A helical pinion sits on a gearbox shaft and drives a robot track; this piece keeps it from sliding off. The shaft is 32 mm in diameter with an M12 thread in its end, and that end lies 1 mm inside the pinion's face. The pinion's bore is 32, and its keyway reaches 19.3 from the axis. At the peak drive force of 5.3 kN, the teeth's 19.5° helix pushes along the shaft with about 1.9 kN. A beam passes 19 in front of the pinion's face, and a rack support passes 35.8 above the axis. Drive reverses constantly. We build 60 a year.

A thick washer, pulled up by the M12, clamps the pinion against its shoulder. The shaft ends 1 mm short, so the washer bears on the pinion and not on the shaft.

At 44 in diameter it covers the keyway, which keeps the key in, and clears the rack support by 13.8. Its ring on the pinion is π/4 × (44² − 32²) = 716 mm², less the keyway, so 1.9 kN adds only about 3 MPa.

It is 11 thick. The countersink, 26.9 wide and about 7 deep, sinks the screw's head flush and leaves 4 mm under the cone. That keeps 8 to the beam, which a cap head, 12 high, would strike.

C45 bar, turned and parted off, is harder than mild steel under a cone that is tightened hard. The outer edge has a 1 mm chamfer.

The model, in OpenSCAD:

```openscad
// Pinion retainer.

$fn = 180;

LEAD_IN = 0.5;
RETAINER_D = 44;
RETAINER_T = 11;
HOLE_D = 13;
HOLE_SINK = 26.9;  // ISO 10642, diameter of a 90 degree countersink
eps = 0.01;

// A disc on z = 0 with its top edge chamfered
module chamfered_disc(d, h, c) {
    hull() {
        cylinder(d = d, h = h - c);
        cylinder(d = d - 2 * c, h = h);
    }
}

// A through hole down from z = 0, with a 90 degree countersink at its mouth
module countersunk_hole(d, depth, sink) {
    sink_depth = (sink - d) / 2;
    translate([0, 0, -depth - eps])
        cylinder(d = d, h = depth + 2 * eps);
    translate([0, 0, -sink_depth])
        cylinder(r1 = d / 2, r2 = sink / 2 + eps, h = sink_depth + eps);
}

difference() {
    chamfered_disc(RETAINER_D, RETAINER_T, 2 * LEAD_IN);
    translate([0, 0, RETAINER_T])
        countersunk_hole(HOLE_D, RETAINER_T, HOLE_SINK);
}
```
